- Spreads the pull of a carrying handle into the thin plastic deck of a 4.5 kg boat, 6.5 kg with its bait, from below.
- Datum: the midpoint between the handle's two M4 screws, which stand 178 mm apart on the boat's centreline.
- The deck is 2 mm polystyrene. Its flat underside is about 88 mm wide at the aft screw. The walls that bound it there turn outboard about 8 mm aft of the forward screw; at that screw it is over 200 mm wide, and 29 mm ahead of that screw it turns up into the raised rim round the hatch's opening.
- The handle carries 70 N. Held near one end, almost all of it can go to one screw.
- Self-adhesive cable clips, 15 mm square, sit 30 mm to either side of the centreline, 57 mm aft and 8 mm forward of the datum.
- A switch nut of 14 mm radius is centred 134 mm aft of the datum.
- A radio receiver is bonded to the underside beside the forward screw; its near side is 48 mm to port of the centreline.
- Damp air inside the hull.
- 200 a year.

A screw head alone would press on about 30 mm² of soft plastic. Each screw gets a pad of 76 × 36 mm instead. Even with all 70 N on one pad, the mean pressure is 70 / (76 × 36) = 0.026 MPa. Across the boat the aft pad covers most of the 88 mm of flat underside, so the load arrives near the stiff edges and not in the middle of the panel. The forward pad has such edges only near its aft corners, about 9 mm away, where the walls turn outboard; ahead of it the hatch's raised rim, which begins 11 mm from the pad, stiffens the panel.

The pads are joined by a strip 16 mm wide. The clips begin 22.5 mm from the centreline, which leaves 14.5 mm clear between them and the strip. One joined piece also keeps both holes at the right spacing while the screws go in from below.

It is laser-cut from 1.5 mm 5052 aluminium, which stands damp air without a coating. The 8 mm radii leave no sharp corner against the deck. Both holes are 4.5 mm.

The part in build123d (millimetres):

```python
"""Backing plate. Spreads the handle's load over the deck's underside; x runs across the boat, y along it"""

from build123d import *

SHEET = 1.5
CLEAR = {3: 3.4, 4: 4.5}
HANDLE_SCREW_Y = 89
BACKING_PAD, BACKING_W = (76, 36), 16


def backing_outline():
    with BuildSketch() as plate:
        Rectangle(BACKING_W, 2 * HANDLE_SCREW_Y)
        with GridLocations(0, 2 * HANDLE_SCREW_Y, 1, 2):
            Rectangle(*BACKING_PAD)
        fillet(plate.vertices(), 8)
        with GridLocations(0, 2 * HANDLE_SCREW_Y, 1, 2):
            Circle(CLEAR[4] / 2, mode=Mode.SUBTRACT)
    return plate.sketch


with BuildPart() as plate:
    extrude(backing_outline(), amount=SHEET)

result = plate.part
```
